Lead the blower's air to the grille at a robot's right rear, so that none of it blows into the body.

Coordinates are from the body's centre: x to the right, y backward, and z from the flat plate on which this part stands and which serves as its floor. The blower's outlet neck points to the right and ends at x 45. It spans y 128.3 to 149.1 and z 1.2 to 21.5, and is in place first; this part comes down over it, and the body's outer wall comes down last. The grille's slots lie in the round outer wall, whose inside has a radius of 161 mm, from x 57 to 95 and z 3 to 21. The plate has holes for 2.9 mm screws at (72, 123) and (88, 123). A foam sheet 3 mm thick will be glued under the roof against noise.

If the grille is blocked, the pressure can reach 7 kPa. The air is warm and dry. One per robot, 30,000 a year.

The plate already gives a floor and the body a rear wall, so only a hood is missing: a front wall, a roof and a short piece of rear wall beside the neck. ABS is enough for warm air, and an open hood moulds without slides, its core coming out through the open underside.

Inside it measures 22 mm in width at the plate and 22 in height, and it overlaps the neck by 3 mm. The draft narrows it to 21.55 mm at the neck's top, which leaves nearly 0.4 mm a side on the 20.8 mm neck. A width of 21.4 mm at the plate would leave under 0.1 mm a side. Mouldings vary by more, so the hood could jam before it reached the plate. Beyond the neck the roof's rear edge follows the body's wall on a radius of 159.5 mm, so the air turns straight into the slots.

Walls are 1.8 mm. Where the rear wall is missing the roof hangs from the front wall alone. At 7 kPa and a width of 22 mm it sees 3 x 0.007 x (22 / 1.8)² = 3.1 MPa at its root, which is little for ABS.

Two ears, 2 mm thick, take the screws on the front side, where a screwdriver reaches them from above. The hood's open edges are sealed, since no air may blow into the body. A roof edge in straight slants would stand 0.7 to 2.9 mm off the wall: some 75 mm² beside the slots' 450, or about a seventh of the air. So the edge toward the wall, roof and wall ends alike, keeps 1.5 mm off it at the plate and 1.75 at the roof, and carries foam tape 3 mm thick, which the wall squeezes to little more than half. The plate's edge is up to 1 mm off the wall and in places under 0.5, too tight for foam that the wall must slide past. The plate's designer is asked to cut that edge to the same radius of 159.5 mm, for the same foam tape. Foam tape 2 mm thick, stuck under the neck before the blower goes in, fills the 1.2 mm gap there, and adhesive tape closes the joint round the neck and the feet of both walls. The outer wall, sliding down last, would drag the foam off such narrow edges, so smooth adhesive tape, stuck to the top of the roof and of the plate, laps over it. The model below shows the hood without its tapes.

CAD program (CadQuery, mm):

```python
"""Exhaust duct. Here x points to the robot's left, so the brief's x is negative, and the plate's top lies at z 44."""

import cadquery as cq

THIN = 1.8  # small housings
DRAFT = 0.6  # degrees, on every wall along the pull
CLEAR_D = 3.2
EAR = 2
PLENUM_TOP = 42
EXHAUST_Y, EXHAUST_TOP, EXHAUST_SCREWS = (127.7, 149.7), 66, [(-72, 123), (-88, 123)]
EDGE_R = 159.5  # at the plate: 1.5 off the body's wall, for foam tape 3 thick

DUCT_TOP = PLENUM_TOP + EAR


def base():
    return cq.Workplane("XY", origin=(0, 0, DUCT_TOP))


def drafted(x0, x1, y0, y1, top):
    """A block that has its full size at DUCT_TOP and narrows toward top."""
    return base().moveTo(x0, y0).rect(x1 - x0, y1 - y0, centered=False).extrude(top - DUCT_TOP, taper=DRAFT)


def exhaust_body():
    y0, y1 = EXHAUST_Y
    top = EXHAUST_TOP + THIN
    edge = base().circle(EDGE_R).extrude(top - DUCT_TOP, taper=DRAFT)
    return drafted(-110, -42, y0 - THIN, y1 + THIN, top).intersect(edge)


def exhaust_room():
    """Open toward the body's wall; the rear wall ends at x -52, before the round edge thins it to nothing."""
    y0, y1 = EXHAUST_Y
    return drafted(-110, -30, y0, y1, EXHAUST_TOP).union(drafted(-110, -52, y0, 170, EXHAUST_TOP))


def ears():
    y1 = EXHAUST_Y[0] - 0.5
    y0 = EXHAUST_SCREWS[0][1] - 3.2
    return (
        base()
        .pushPoints([(x, (y0 + y1) / 2) for x, _ in EXHAUST_SCREWS])
        .rect(2 * 3.4, y1 - y0)
        .extrude(EAR)
        .edges("|Z")
        .fillet(1)
    )


screw_holes = base().pushPoints(EXHAUST_SCREWS).circle(CLEAR_D / 2).extrude(EAR)

result = exhaust_body().union(ears()).cut(exhaust_room()).cut(screw_holes)
```
